Liquid refrigerant leaves an aluminium condenser through the side of a round header, 32 mm outside and 26 mm inside, which has a 16.1 mm hole; this part leads it into an aluminium tube of 9.52 mm outside diameter that runs straight away from the header and ends 13 mm from its crest. Between 9 and 10.2 mm from that crest stands a steel bulkhead with a 22 mm hole, and the tube is welded in from the far side, after the condenser has been through its brazing furnace and been screwed to the bulkhead. The pressure can reach 4.15 MPa, and 2,000 are made a year.

One end is brazed, the other welded later, so the part needs an aluminium that takes both. I turn it from 6063 bar. The furnace softens it, and I leave it so: the wall round the socket bears 4.15 × (9² + 4.81²)/(9² - 4.81²) = 7.5 MPa, against a yield of about 50 MPa when soft.

The 16 mm spigot is 6 mm long although the header's wall is only 3. At the sides of the hole the curved wall ends 16 - √(13² - 8²) = 5.8 mm behind the crest, and the spigot has to reach that far. Pressure pushes on it with 4.15 × π/4 × 16² = 830 N; even 3 mm of braze all round, 150 mm², bears only 5.5 MPa.

An 18 mm body forms the shoulder that sets the depth, and passes the bulkhead with 2 mm to spare all round. The socket, 9.62 mm wide and 10 deep, ends on a step that stops the tube. Its mouth stands 12.8 mm beyond the bulkhead, where the welding torch can get round it. Behind the step the bore is 7.9 mm.

The part in CadQuery (millimetres):

```python
"""Liquid stub, along z: the tube stops at z = 0, the header's crest lies at z = -13, and the socket opens toward +z."""

import cadquery as cq

STUB_D = 18
STUB_SPIGOT = 16
STUB_REACH = 13
LIQUID = (9.52, 0.8, 20)
BRAZE_GAP = 0.1

size = LIQUID

d, wall, _ = size
r, spigot, socket, end = STUB_D / 2, STUB_SPIGOT / 2, (d + BRAZE_GAP) / 2, -STUB_REACH - 6

result = (
    cq.Workplane("XZ")
    .polyline([
        (d / 2 - wall, end),
        (spigot - 0.4, end),
        (spigot, end + 0.4),
        (spigot, -STUB_REACH),
        (r, -STUB_REACH),
        (r, 9.5),
        (r - 0.5, 10),
        (socket + 0.5, 10),
        (socket, 9.5),
        (socket, 0),
        (d / 2 - wall, 0),
    ])
    .close()
    .revolve(360, (0, 0, 0), (0, 1, 0))
)
```
